Between a sliding rod and a rubber bellows cup we need a small head that also brings in the vacuum, at −0.7 bar. Datum: the rod's end face, on its axis.

The rod has an M5 thread from 2.8 to 14.5 mm deep, behind a plain 5.2 mm counterbore. A spring, 11.2 mm outside and 9.8 inside, surrounds the rod's end and pushes on the head with 4 to 9 N. The cup is 15 mm long; its neck has a 4.8 mm bore, 2.5 mm deep, and widens behind that. It must pull off by hand for changing.

Soft polyurethane hoses, 5 × 3 mm, link one head to the next, so each head needs a way in and a way on. Neighbouring heads come as close as 26 mm between axes. The cup pulls 9 N, with 4.5 N sideways at its lip. Expect 0 to 50 °C, and plan for 4,000 a year.

A T gives the air its way in and on: two opposite hose barbs, and a nipple for the cup. Moulded in PA6, it needs no separate fittings.

The body is 11.5 mm across, so its shoulder carries the spring, and 8 mm long. Two flats, 9 mm apart, take a spanner notched for the barbs and leave each barb 6 mm long. The barbs reach 10.5 mm from the axis, so they clear each other at the 26 mm spacing, though the heads must be turned there to make room for the hoses. They have a 3.4 mm stem, a 4.2 mm ridge and a 2 mm bore.

The nipple's neck is 5.6 mm, so the cup's neck is stretched by 0.8 mm, and a 7 mm head holds it. One-piece slides form the barbs' cones and the nipple's head, so no mould seam crosses a seal.

The 13 mm stud is solid and threaded on a lathe, with 1.5 mm left plain at the shoulder. Without the shoulder's help, 4.5 N × 25.8 mm would give 18 MPa in the thread's core.

The model, in CadQuery:

```python
"""Cup holder. Z = 0 is the shoulder that seats on the rod; the barbs lie along X."""

import math
import cadquery as cq

DRAFT = 1
DEEP_DRAFT = 0.7
LEAD_IN = 0.3
CHAMFER = 0.5
THREAD_D = 5
HOLDER_D, HOLDER_L = 11.5, 8
HOLDER_AF, HOLDER_FLANGE = 9, 1.5  # two flats lengthen the hoses' seats, and take a gripper or spanner
STUD_L = 13
BARB_AT = 4.5
BARB_REACH = 10.5
BARB_STEM_D, BARB_D, BARB_TIP_D, BARB_L = 3.4, 4.2, 3, 2.8
BARB_BORE, BARB_BORE_DRAFT = 2, 0.5
NIPPLE_D, NIPPLE_NECK = 5.6, 2.5
NIPPLE_HEAD_D, NIPPLE_TIP_D, NIPPLE_L = 7, 5.6, 4.5  # barb
NIPPLE_BORE = 3.6


def level(z):
    """A sketch plane that looks toward the work."""
    return cq.Workplane("XY", origin=(0, 0, z))


def lean(depth, draft=DRAFT):
    """What a wall of this depth gives way by its draft."""
    return depth * math.tan(math.radians(draft))


holder = (
    cq.Workplane("XZ")
    .polyline([
        (0, -STUD_L), (THREAD_D / 2 - CHAMFER, -STUD_L), (THREAD_D / 2, CHAMFER - STUD_L), (THREAD_D / 2, -LEAD_IN), (THREAD_D / 2 + LEAD_IN, 0),
        (HOLDER_D / 2, 0), (HOLDER_D / 2, HOLDER_L), (NIPPLE_D / 2, HOLDER_L), (NIPPLE_D / 2, HOLDER_L + NIPPLE_NECK),
        (NIPPLE_HEAD_D / 2, HOLDER_L + NIPPLE_NECK), (NIPPLE_HEAD_D / 2, HOLDER_L + NIPPLE_NECK + CHAMFER),
        (NIPPLE_TIP_D / 2, HOLDER_L + NIPPLE_L), (0, HOLDER_L + NIPPLE_L)])
    .close()
    .revolve(360, (0, 0, 0), (0, 1, 0))
)

# Flats, which lean away from the parting
flat = (
    level(HOLDER_FLANGE)
    .center(HOLDER_AF / 2, 0)
    .polyline([(0, 0), (-lean(HOLDER_D), -HOLDER_D), (HOLDER_D, 0), (-lean(HOLDER_D), HOLDER_D)])
    .close()
    .extrude(HOLDER_L)
)
holder = holder.cut(flat).cut(flat.rotate((0, 0, 0), (0, 0, 1), 180))

# Barbs for soft polyurethane hose 5 x 3, which closes behind the ridge and still grips the stem
ridge, stem = BARB_REACH - BARB_L, BARB_STEM_D / 2
flank = [(HOLDER_AF / 2, stem + LEAD_IN), (HOLDER_AF / 2 + CHAMFER, stem), (ridge, stem), (ridge, BARB_D / 2),
         (ridge + LEAD_IN, BARB_D / 2), (BARB_REACH, BARB_TIP_D / 2), (BARB_REACH, 0)]
barbs = (
    level(BARB_AT)
    .polyline(flank[::-1] + [(-x, r) for x, r in flank])
    .close()
    .revolve(360, (0, 0, 0), (1, 0, 0))
)
holder = holder.union(barbs)

# The vacuum's way: from barb to barb, and from there to the cup
mouth = BARB_BORE / 2 + lean(BARB_REACH, BARB_BORE_DRAFT)
barb_bore = (
    level(BARB_AT)
    .polyline([(-BARB_REACH, 0), (-BARB_REACH, mouth), (0, BARB_BORE / 2), (BARB_REACH, mouth), (BARB_REACH, 0)])
    .close()
    .revolve(360, (0, 0, 0), (1, 0, 0))
)
top = HOLDER_L + NIPPLE_L
depth = top - BARB_AT + BARB_BORE
nipple_bore = (
    cq.Workplane("XZ")
    .polyline([(0, top - depth), (NIPPLE_BORE / 2 - lean(depth, DEEP_DRAFT), top - depth), (NIPPLE_BORE / 2, top), (0, top)])
    .close()
    .revolve(360, (0, 0, 0), (0, 1, 0))
)
holder = holder.cut(barb_bore).cut(nipple_bore)

result = holder
```
